Crumbs that a robot vacuum's brush misses should not escape behind it. We want a soft edge that trails the brush and pushes them along until the brush takes them.

It is held in a groove in the underside of the plastic brush guard: 1.5 mm wide, 2.5 mm deep and 146 mm long, across the direction of travel. The groove's mouth is 6.5 mm above the floor and 24.5 mm behind the brush's axis. The brush sweeps a radius of 20.8 mm.

On hard floor the edge should stay just clear, so that it neither squeaks nor brakes. It must fold over 12 mm sills and rugs in both directions and spring back. The owner may pull it out to wash it. 100,000 a year.

The section is the same over the whole length, so I extrude it in TPE and cut it to 146 mm. A mould would add nothing, and the elastomer folds over sills and springs back.

The root is 1.8 mm thick for a groove of 1.5 mm. The squeeze of 0.3 mm holds it without glue, so it can be pulled out and pressed in again.

Below the groove the strip runs straight for 0.7 mm and then leans forward, about 2 mm over the remaining 5.3 mm. Leaning toward the brush, it scoops crumbs where an upright edge would ride over them. It thins to under 0.8 mm at the tip, so most of the bending happens low down and the root stays put.

From the groove's floor the strip is 8.5 mm deep. Its tip ends 0.5 mm above a hard floor: low enough for crumbs, with no rubbing.

The model, in CadQuery:

```python
"""Guard lip. The section has x forward, toward the brush, and y up, with y = 0 at the groove's floor and x = 0 at its middle; z runs along the strip."""

import cadquery as cq

LIP_L = 146

LIP_SECTION = [(-0.9, 0), (-0.9, -3.2), (1.8, -8.5), (2.5, -8.2), (0.9, -3.2), (0.9, 0)]

result = cq.Workplane("XY").polyline(LIP_SECTION).close().extrude(LIP_L)
```
